Three of these posts stand on the carriage of a wafer stage, and the chuck is levelled on them by ±0.5 mm. Each guides a stack of disc springs, which push the chuck up, and anchors the M5 screw that pulls it down.

Heights count from the carriage plate's top. The plate is 6.5 mm thick, with a 7 mm hole that widens to 9.5 mm over the lowest 2 mm. At one of the three places a beam lies flat against the underside. The springs have a 7.2 mm bore and fill the first 7 mm. Above them an insulating seat with a 7 mm bore slides on the post. The screw comes down through an insulating bush, whose lower end is at 11 mm when the chuck stands at mid-range. That bush has to land on the post at the lower end of the range. The screw's tip is then 4 mm above the plate.

The springs pull each post upward with up to 285 N. Clean room, 15 to 30 °C. Yearly need: 450.

The screw always pulls upward, so the post goes in from below and its head takes the pull. The head is 9 mm across and bears on 25 mm² round the 7 mm hole: 285 / 25 = 11 MPa. A press fit alone would have to hold that by friction for years. At 1.5 mm thick, the head stays 0.5 mm inside its recess, clear of the beam.

Seat, shank and head are all round, so I turn the post from 303 bar, which needs no coating on its sliding surface. The first 4 mm above the head measure 7.02 mm and press into the plate. The rest is 6.97 mm, on which the insulating seat slides.

The top stands 10.5 mm above the plate. The bush at 11 mm therefore lands after 0.5 mm and ends the range.

The M5 thread is 10 mm deep. From the top down to the screw's tip at 4 mm is 6.5 mm, so the screw never reaches the bottom.

CAD program (FreeCAD, mm):

```python
"""Levelling post. Guides a stack of disc springs and pilots the shield, the chuck's lowest plate.
z = 0 is the head's upper face, 4.5 below the carriage plate's top."""

import FreeCAD as App
import Part
from FreeCAD import Vector

CARRIAGE_Z = 229.5
SHIELD_Z = 244.5
RELIEF, PRESS, SLIP, LEAD_IN = 0.5, 0.01, 0.03, 0.5
PLATE_T = 6.5
SHIELD_TOP = SHIELD_Z + PLATE_T
LEVEL_RANGE, LEVEL_POST_D, LEVEL_HEAD_D, LEVEL_HEAD_T, LEVEL_THREAD_L = 0.5, 7, 9, 2, 10
LEVEL_BUSH_L = 4
LEVEL_POST_L = SHIELD_TOP - LEVEL_BUSH_L - LEVEL_RANGE - CARRIAGE_Z - LEVEL_HEAD_T
PITCH = {2: 0.4, 2.5: 0.45, 3: 0.5, 4: 0.7, 5: 0.8, 6: 1, 8: 1.25}
Z = Vector(0, 0, 1)


def turned(profile):
    """Revolves a sketch of (radius, z) about Z."""
    points = [Vector(u, 0, v) for u, v in profile]
    face = Part.Face(Part.makePolygon(points + points[:1]))
    return face.revolve(Vector(0, 0, 0), Z, 360)


def drill(shape, places, way, d, depth):
    return shape.cut([Part.makeCylinder(d / 2, depth, Vector(*p), way) for p in places])


def tap(shape, places, way, size, depth, through=False):
    """Tapped holes; a blind one is drilled three pitches deeper."""
    shape = drill(shape, places, way, size, depth)
    if not through:
        shape = drill(shape, places, way, size - PITCH[size], depth + 3 * PITCH[size])
    return shape


r, tight = (LEVEL_POST_D - SLIP) / 2, LEVEL_POST_D / 2 + PRESS
grip, head = PLATE_T - LEVEL_HEAD_T, RELIEF - LEVEL_HEAD_T
post = turned([(0, head), (LEVEL_HEAD_D / 2, head), (LEVEL_HEAD_D / 2, 0), (tight, 0), (tight, grip - LEAD_IN), (r, grip),
               (r, LEVEL_POST_L - LEAD_IN), (r - 0.15, LEVEL_POST_L), (0, LEVEL_POST_L)])
post = tap(post, [(0, 0, LEVEL_POST_L)], -Z, 5, LEVEL_THREAD_L)

result = post
Part.show(result)
```
